The bearing blocks of a contactor's shaft are bolted to moulded glass-polyester posts. Each bolt needs a lasting thread in its post, held by the moulding.

- The post's boss is 24 mm in diameter. Its front face is the datum, and the thread opens there, flush.
- An M8 bolt passes a 9 mm hole in the aluminium block and reaches 18 mm behind the face.
- The moulding's wall ends 44 mm behind the face. Beyond it lies a 5 kV cell, while bolt and block sit close to the earthed shaft.
- Each block has two bolts and presses on its post with up to 740 N; the contactor makes 200,000 operations.
- The part lies in the mould while the compound is pressed round it, and its thread must stay clean.
- Four go into each contactor, so 1,600 are needed a year.

A thread cut in the moulding itself would wear and creep under a tight M8 bolt, so this is a steel one. It is turned from free-cutting bar, which suits 1,600 small threaded pieces a year, and knurled to grip the compound.

At 12 mm diameter it leaves 6 mm of moulding round it in the 24 mm boss. Its end also shows a steel ring outside the block's 9 mm hole, 1.5 mm wide. The bolt draws that ring against the block, so tightening does not pull the insert out of its post.

The thread is 25 mm deep, 7 more than the bolt reaches, so the bolt cannot bottom before it clamps. The hole is blind, which keeps compound out of the thread from behind.

The insert is 32 mm long. That leaves 44 − 32 = 12 mm of solid moulding between the insert and the live cell.

CAD program (CadQuery, mm):

```python
"""Post insert."""

import cadquery as cq

THREAD_PITCH = {3: 0.5, 4: 0.7, 5: 0.8, 6: 1, 8: 1.25, 10: 1.5, 12: 1.75}
TAP_DRILL = {3: 2.5, 4: 3.3, 5: 4.2, 6: 5, 8: 6.8, 10: 8.5, 12: 10.2}
POST_INSERT_L = 32
INSERT_D = 12


def blind_thread(thread, length):
    """The room of a tapped hole along z: the tap drill goes two pitches deeper and ends in its point."""
    core, floor = TAP_DRILL[thread] / 2, length + 2 * THREAD_PITCH[thread]
    return (
        cq.Workplane("XZ")
        .polyline([(0, 0), (thread / 2, 0), (thread / 2, length), (core, length), (core, floor), (0, floor + 0.6 * core)])
        .close()
        .revolve(360, (0, 0, 0), (0, 1, 0))
    )


def insert_thread(length, thread):
    """How deep a blind insert is tapped."""
    return length - 2 - 4 * THREAD_PITCH[thread]


diameter = INSERT_D
length = POST_INSERT_L
thread = 8

result = (
    cq.Workplane("XY")
    .circle(diameter / 2)
    .extrude(length)
    .cut(blind_thread(thread, insert_thread(length, thread)))
)
```
